- This housing turns with a robot's elbow and holds the drive that rolls the forearm.
- Datums: the seat of the drive's reducer and its axis.
- Reducer: body 115 mm, flange 142 x 11 mm in front of the seat, twelve M5 x 20 screws on a 130 mm circle.
- The drive reaches 146 mm behind the seat and is up to 89 mm across behind the reducer. Cables loop round it, out to 60 mm from the axis.
- The elbow's output crosses that axis at a right angle, 84 mm behind the seat. It has a 126 mm spigot, 23.5 mm long, whose shoulder lies 113.5 mm from the reducer's axis. Twelve radial M8 threads and two 8 mm dowels lie 16.5 mm from the shoulder.
- A round plastic cap, 152 mm across, closes the rear on a foam gasket and three M4 screws. Its seam slants by 13°, highest on the elbow's side at 210 mm.
- Loads: 841 N m about the elbow's axis, 365 N m of tilt at the reducer.
- 150 a year; little money for tooling.

The shape is two crossing barrels with a common room, which would waste most of a milled block. At 150 a year a die-casting tool doesn't pay, so it is sand cast in A356 and hardened to T6. The core runs out through all three open ends and is held there. Walls are 5 mm, and the neck's root has a 5 mm fillet.

A thick ring takes the reducer's screws, and its bore centres the 115 mm body. Three lugs inside the rear edge hold the cap's screws.

The neck is 144 mm outside and seats on the elbow's shoulder. Its floor is 0.5 mm deeper than the spigot, so only one face bears. The countersinks lie 0.15 mm further in than the threads, and the screws therefore draw the faces together. The two dowels, reamed in afterwards, could carry the 841 N m alone: 841 / 0.126 = 6.7 kN each, or 133 MPa.

Only the three ends and the holes are machined.

CAD program (build123d, mm):

```python
"""Forearm housing."""

import functools
import math
from typing import NamedTuple
from build123d import *

SNUG = 0.02
SLIP = 0.1
EDGE = 0.5
SHOULDER_Y = 240
RELIEF = 0.5  # behind a spigot that seats on its shoulder
DRAW = 0.15  # a neck's countersinks lie this much further from its face than the spigot's threads, so that each cone draws the faces together
DOWEL_GRIP = 0.02  # a radial dowel's hole is reamed this much under size
CLAMP_SEAT = 8
CLAMP_PIN = (4, 10)
NOSE_BACK = 3
NOSE_LEAD = (2.5, 15)
CAP_SLANT = 13
CAP_SCREW_IN = 8
STOCK = 3
CAP_GAP = 1
BEARING_W = 7
TUBE_BEARING = (27, 4)  # bearing 6704, which steadies the wire tube in the rotor shaft
READER_UP = 15
BOARD_UP = 8
BOARD_T = 1.6
POLE_PITCH = 6.5


class Board(NamedTuple):
    """A joint's drive board: a disc with the wire tube's hole at the origin."""

    name: str
    d: int
    x: int  # the disc's centre
    plug: str  # the motor's plug, its place and its pitch
    plug_x: int
    pitch: float

    def edge(self, angle):
        """How far its edge lies from the joint's axis."""
        return self.x * math.cos(math.radians(angle)) + math.sqrt(self.d**2 / 4 - (self.x * math.sin(math.radians(angle))) ** 2)


SMALL_BOARD, LARGE_BOARD = Board("Drive board", 86, 0, "Motor plug", -36, POLE_PITCH), Board("Large drive board", 124, -13, "Large motor plug", -67, 10.16)


class Drive(NamedTuple):
    """One size of joint drive; z = 0 is the reducer's seat, the output lies at -z."""

    name: str
    size: int
    ratio: int
    gear: tuple  # the reducer's rated and peak torque, and the tilting moment that its bearing allows, N m
    rated: int  # at the joint, with this motor
    peak: int
    speed: int
    flange: tuple  # reducer flange: diameter, thickness
    ring: tuple  # its screws: circle, count, thread, length
    body: tuple  # reducer body: diameter, depth
    nose: tuple  # seal track, seal's outside, seal's width
    output: tuple  # output disc: diameter, distance from the seat
    output_ring: tuple  # circle, count, thread, length
    intake: tuple  # input boss, shaft, bore
    intake_ring: tuple
    motor: tuple  # outside, stack, stator bore, rotor bore, end winding, N m
    can: tuple  # motor housing: outside, height of its end wall over the input boss
    can_ring: tuple
    brake: tuple  # diameter, height, N m holding and slipping
    brake_ring: tuple
    spigot: tuple  # output flange: diameter, thickness; the neck round it
    radial: tuple  # count, thread, length; the length of two dowels of that diameter
    tube_seat: int  # how deep the wire tube stands in the output flange
    board: Board
    grams: tuple  # reducer housing, output, input; stator, rotor; brake
    skirt: tuple = (0, 0)  # diameter and thickness of a disc on the output flange, where the reducer is wider than the next link's neck
    axial: tuple = ()  # the ring of screws that clamps a link's socket on this face, in place of radial ones

    @property
    def rim(self):
        return self.flange[1] + self.ring[2] + 1.5

    @property
    def seam(self):
        return self.rim + self.skirt[1]

    @property
    def output_t(self):
        return self.spigot[1] + self.skirt[1]

    @property
    def spigot_l(self):
        return self.output[1] + self.output_t - self.seam

    @property
    def radial_at(self):
        return self.spigot_l - self.spigot[1] / 2

    @property
    def spigot_d(self):
        return self.spigot[0] - (SLIP if self.axial else SNUG)

    @property
    def z_seal(self):
        return NOSE_BACK + NOSE_LEAD[0] + 1 - self.output[1]

    @property
    def z_input(self):
        return self.body[1] + 7

    @property
    def z_stack(self):
        return self.z_input + 4

    @property
    def z_lead(self):
        return self.z_stack + self.motor[1] + 3.5

    @property
    def z_heads(self):
        return self.z_input + self.intake_ring[3] - self.intake_ring[2] - 2

    @property
    def z_steady(self):
        return self.z_heads - 8 - TUBE_BEARING[1] if self.intake[2] > 30 else self.z_input

    @property
    def z_wall(self):
        return self.z_input + self.can[1]

    @property
    def z_bearing(self):
        return self.z_wall + 2

    @property
    def z_brake(self):
        return self.z_bearing + BEARING_W + 1

    @property
    def z_encoder(self):
        return self.z_brake + self.brake[1]

    @property
    def z_board(self):
        return self.z_encoder + READER_UP + BOARD_T + BOARD_UP


MEDIUM = Drive("Medium", 40, 160, (382, 841, 600), 382, 841, 120, (166, 13), (154, 12, 6, 25), (140, 38), (110, 118, 6), (100, 30), (76, 12, 8, 25), (60, 54, 44), (52, 6, 4, 35),
               (115, 24, 87, 72, 6.5, 4), (123, 37), (131, 6, 4, 12), (100, 22, 3, 2.6), (90, 3, 4, 30), (126, 14, 144), (12, 8, 20, 20), 12, LARGE_BOARD, (4300, 1150, 550, 780, 340, 850), (172, 6))
SMALL = Drive("Small", 25, 100, (87, 204, 156), 87, 204, 180, (108, 9), (99, 8, 4, 16), (90, 28), (80, 86, 5), (72, 23), (58, 8, 5, 16), (40, 34, 26), (34, 6, 3, 30),
              (70, 18, 51, 40, 5, 1.25), (76, 31), (83, 6, 3, 10), (72, 16, 2, 1.7), (64, 3, 3, 25), (92, 12, 108), (8, 6, 16, 16), 10, SMALL_BOARD, (1430, 420, 200, 260, 110, 340))
ROLL = SMALL._replace(name="Roll", size=32, gear=(178, 433, 400), flange=(142, 11), ring=(130, 12, 5, 20), body=(115, 28), nose=(105, 113, 6), output=(97, 26), output_ring=(68, 8, 6, 30),
                      tube_seat=7, grams=(2700, 900, 250) + SMALL.grams[3:], spigot=(92, 4, 114), skirt=(148, 22), axial=(103, 12, 5, 30))  # the wrist's motor on a larger gear, whose bearing carries the whole forearm


class Cap(NamedTuple):
    """A housing's outline and the cap that closes it; the neck points along +x, the lobe along -x."""

    name: str
    r: int
    lobe: tuple  # offset and radius, if it has one
    low: int  # the cap's height on the neck's side
    edge: int
    screw: int


FOREARM_CAP = Cap("Forearm cap", 76, (), 24, 16, 4)


class Housing(NamedTuple):
    name: str
    drive: Drive
    cap: Cap
    neck: Drive  # the spigot that its neck takes
    neck_z: float
    neck_x: float
    top: float
    nose: float  # radius at the output end
    wall: float


ELBOW_NECK_Z = 100
FORE = Housing("Forearm housing", ROLL, FOREARM_CAP, MEDIUM, 84, SHOULDER_Y - ELBOW_NECK_Z - MEDIUM.seam, 235, FOREARM_CAP.r, 5)
X, Y, Z = Vector(1, 0, 0), Vector(0, 1, 0), Vector(0, 0, 1)
PITCH = {3: 0.5, 4: 0.7, 5: 0.8, 6: 1, 8: 1.25, 10: 1.5, 12: 1.75, 20: 2.5}
CLEAR = {3: 3.4, 4: 4.5, 5: 5.5, 6: 6.6, 8: 9, 10: 11, 12: 13.5}
SUNK = 0.5  # a radial screw's head lies this far under the skin


class Bore(NamedTuple):
    """A hole from its mouth inward."""

    at: Vector
    along: Vector
    d: float
    depth: float
    blind: bool = False
    thread: float = 0
    thread_depth: float = 0
    pitch: float = 0
    sink: float = 0
    spot: tuple = ()
    ream: bool = False


def plain(points, along, d, depth, **more):
    return [Bore(Vector(p), along, d, depth, **more) for p in points]


def tapped(points, along, m, depth, blind=False, pitch=0):
    """Tapped holes; a blind one is drilled three pitches deeper than its thread."""
    pitch = pitch or PITCH[m]
    return plain(points, along, round((m - pitch) * 20) / 20, depth + 3 * pitch * blind, blind=blind, thread=m, thread_depth=depth, pitch=pitch)


def polar(r, angle, z=0):
    return Vector(r * math.cos(math.radians(angle)), r * math.sin(math.radians(angle)), z)


def circle_of(pcd, count, z, start=0.5):
    return [polar(pcd / 2, (k + start) * 360 / count, z) for k in range(count)]


def moved(bores, plane):
    """Holes drawn on a plane, in the piece's coordinates."""
    return [b._replace(at=plane.from_local_coords(b.at), along=plane.from_local_coords(b.along) - plane.origin) for b in bores]


def outline(points):
    """A closed outline; a point with a third number is reached by an arc of that radius, anticlockwise if it is positive."""
    with BuildSketch() as sketch:
        with BuildLine():
            for a, b in zip(points, points[1:] + points[:1]):
                RadiusArc(a[:2], b[:2], -b[2]) if len(b) > 2 else Line(a[:2], b)
        make_face()
    return sketch.sketch


def turned(profile):
    """A piece of revolution about z, from its half section (radius, z)."""
    with BuildPart() as part:
        revolve(Plane.XZ * outline(profile), Axis.Z)
    return part.part


@functools.cache
def hole_form(d, depth, thread, thread_depth, sink, spot):
    mouth = [(thread / 2, -1), (thread / 2, thread_depth)] if thread else [(d / 2, -1)]
    if thread and thread_depth < depth:
        mouth.append((d / 2, thread_depth))
    if sink:
        mouth = [(sink / 2 + 1, -1), (d / 2, (sink - d) / 2)]
    if spot:
        mouth = [(spot[0] / 2, -1), (spot[0] / 2, spot[1]), (d / 2, spot[1])]
    return turned([(0, -1), *mouth, *([(d / 2, depth)] if depth > thread_depth else []), (0, depth)])


def drill(bores):
    """Cuts holes in the piece that is being built."""
    forms = [hole_form(b.d, b.depth, b.thread, b.thread_depth, b.sink, b.spot) for b in bores]
    add([Plane(b.at, z_dir=b.along).location * form for b, form in zip(bores, forms)], mode=Mode.SUBTRACT)


def egg(r, lobe, shrink=0):
    """The outline round a barrel and its lobe."""
    if not lobe:
        with BuildSketch() as sketch:
            Circle(r - shrink)
        return sketch.sketch
    (offset, small), big = (lobe[0], lobe[1] - shrink), r - shrink
    angle = 90 + math.degrees(math.asin((big - small) / offset))
    a, b = polar(big, angle), polar(small, angle) - X * offset
    with BuildSketch() as sketch:
        with BuildLine():
            ThreePointArc((a.X, -a.Y), (big, 0), a)
            Line(a, b)
            ThreePointArc(b, (-offset - small, 0), (b.X, -b.Y))
            Line((b.X, -b.Y), (a.X, -a.Y))
        make_face()
    return sketch.sketch


def cap_seam(cap, top):
    """The slanted face on which a cap sits: high at the neck, low at the lobe."""
    slant = math.radians(CAP_SLANT)
    return Plane((cap.r, 0, top - cap.low), x_dir=(math.cos(slant), 0, math.sin(slant)), z_dir=(-math.sin(slant), 0, math.cos(slant)))


def cap_screws(cap, top):
    """Where the cap's three screws cross its seam."""
    points = [polar(cap.r - CAP_SCREW_IN, 60), polar(cap.r - CAP_SCREW_IN, -60), X * (CAP_SCREW_IN - (sum(cap.lobe) or cap.r))]
    return [p + Z * (top - cap.low - (cap.r - p.X) * math.tan(math.radians(CAP_SLANT))) for p in points]


def lobe_body(cap, shrink, z0, z1, r):
    with BuildPart() as part:
        extrude(Plane.XY.offset(z0) * egg(cap.r - 1.5, cap.lobe, shrink), amount=z1 - z0)
        fillet(part.faces().sort_by(Axis.Z)[0].edges(), r)
    return part.part


def neck_plane(h, x=0):
    return Plane((x, 0, h.neck_z), x_dir=Y, z_dir=X)


def front_ring(h):
    """The depth of the ring that takes the reducer's screws."""
    _, _, m, length = h.drive.ring
    return length - h.drive.flange[1] + 6 * PITCH[m] + 3


@functools.cache
def housing_skin(h):
    """The outside of a housing, with stock on its three open ends."""
    r, front = h.cap.r, 1 - h.drive.rim - 2 * STOCK
    nose = [(r, front)] if h.nose == r else [(h.nose, front), (h.nose, 1 - h.drive.rim), (r, 14, 60)]
    with BuildPart() as part:
        add(turned([(0, front), *nose, (r, h.top), (0, h.top)]), rotation=(0, 0, 180))
        with BuildSketch(neck_plane(h)):
            Circle(h.neck.spigot[2] / 2)
        extrude(amount=h.neck_x + 2 * STOCK)
        root = [e for e in part.edges() if e.geom_type not in (GeomType.LINE, GeomType.CIRCLE)]
        fillet(root, 5)
        if h.cap.lobe:
            add(lobe_body(h.cap, 0, 2, h.top, 36))
            fillet([e for e in part.edges(Select.NEW) if e.center().Z < h.top - 1], 6)
    return part.part


@functools.cache
def housing_room(h, prints=0):
    """The cored room inside a housing; it runs out through the three open ends."""
    r, ring, (body, _) = h.cap.r - h.wall, front_ring(h), h.drive.body
    front, rear, mouth = -h.drive.rim - 3 * STOCK - prints, h.top + STOCK + prints, h.drive.flange[0] / 2 - STOCK
    step, neck_r, throat = h.neck_x - h.neck.spigot_l - 8, h.neck.spigot[2] / 2 - h.wall, h.neck.spigot[0] / 2 - 4
    barrel = [(0, front), (mouth, front), (mouth, -2 * STOCK), (mouth - STOCK, -STOCK, STOCK), (body / 2 - STOCK, -STOCK), (body / 2 - STOCK, ring), (r - 4, ring), (r, ring + 4, 4), (r, rear), (0, rear)]
    neck = [(0, 0), (neck_r, 0), (neck_r, step - 10), (throat, step), (throat, h.neck_x + 3 * STOCK + prints), (0, h.neck_x + 3 * STOCK + prints)]
    with BuildPart() as part:
        add(neck_plane(h).location * turned(neck))
        split(bisect_by=Plane.XY.offset(ring + 1))
        add(turned(barrel), rotation=(0, 0, 180))
        if h.cap.lobe:
            add(lobe_body(h.cap, h.wall, ring + 1, rear, 30))
    return part.part


def cap_lugs(h):
    """Lugs in the room for the cap's screws."""
    r, deep = h.cap.screw + 3, 5 * h.cap.screw
    return [Pos(p) * turned([(0, -deep - r), (r, -deep, r), (r, 4 * STOCK), (0, 4 * STOCK)]) for p in cap_screws(h.cap, h.top - CAP_GAP)]


def radial_points(d, r, z):
    return circle_of(2 * r, d.radial[0], z, start=0)


def radial_pins(d, r, z, turn=0):
    return [polar(r, turn + 180 / d.radial[0] + side, z) for side in (0, 180)]


def inward(p):
    return Vector(-p.X, -p.Y).normalized()


def neck_wall(d):
    return (d.spigot[2] - d.spigot[0]) / 2


def neck_bores(d, face):
    """Radial holes through a neck whose face lies at this z: countersunk for the screws, and reamed with the spigot for the dowels once those are tight."""
    m, outer, z = d.radial[1], d.spigot[2] / 2, face - d.radial_at
    return [*[Bore(p, inward(p), CLEAR[m], neck_wall(d) + 1, sink=2.24 * m + 2 * SUNK) for p in radial_points(d, outer, z - DRAW)],
            *[Bore(p, inward(p), m - DOWEL_GRIP, neck_wall(d) + 1, ream=True) for p in radial_pins(d, outer, z)]]


def clamp_face(d):
    """Where a clamped socket bears, from its shoulder: the forearm's collar reaches over the spigot to the skirt."""
    return -d.spigot_l * (d is ROLL)


def clamp_pin(d, z):
    return Vector(0, d.axial[0] / 2, z)


def clamp_threads(d):
    """The holes in a face at z = 0 on which a link's socket is clamped."""
    pcd, count, m, length = d.axial
    return [*tapped(circle_of(pcd, count, 0), -Z, m, length - CLAMP_SEAT + clamp_face(d) + 2 * PITCH[m], blind=True),
            *plain([clamp_pin(d, 0)], -Z, CLAMP_PIN[0], CLAMP_PIN[1] / 2 + 1, blind=True, ream=True)]


def housing_bores(h):
    pcd, count, m, length = h.drive.ring
    return {"reducer": tapped(circle_of(pcd, count, 0), Z, m, length - h.drive.flange[1] + 2 * PITCH[m], blind=True),
            "neck": moved(clamp_threads(h.neck) if h.neck.axial else neck_bores(h.neck, 0), neck_plane(h, h.neck_x)),
            "cap": tapped(cap_screws(h.cap, h.top - CAP_GAP), -Z, h.cap.screw, 3.5 * h.cap.screw, blind=True)}


def neck_depth(h):
    """The forearm housing seats on the skirt of the elbow's flange, so the floor of its neck is relieved."""
    return h.neck.spigot_l + RELIEF * (h is FORE)


h = FORE

d, front = h.drive, 1 - h.drive.rim
seat = [(0, front - 1), (d.flange[0] / 2 + 0.5, front - 1), (d.flange[0] / 2 + 0.5, 0), (d.body[0] / 2 + EDGE, 0), (d.body[0] / 2, EDGE), (d.body[0] / 2, front_ring(h) + 0.5), (0, front_ring(h) + 0.5)]
bore, deep = h.neck.spigot[0] / 2, -neck_depth(h)
with BuildPart() as part:
    add(housing_skin(h))
    split(bisect_by=Plane.XY.offset(front))
    split(bisect_by=neck_plane(h, h.neck_x), keep=Keep.BOTTOM)
    add(housing_room(h) - cap_lugs(h), mode=Mode.SUBTRACT)
    split(bisect_by=cap_seam(h.cap, h.top - CAP_GAP), keep=Keep.BOTTOM)
    add(turned(seat), mode=Mode.SUBTRACT)
    add(neck_plane(h, h.neck_x).location * turned([(0, deep), (bore, deep), (bore, -EDGE), (bore + EDGE + 1, 1), (0, 1)]), mode=Mode.SUBTRACT)
    drill([b for group in housing_bores(h).values() for b in group])

result = part.part
```
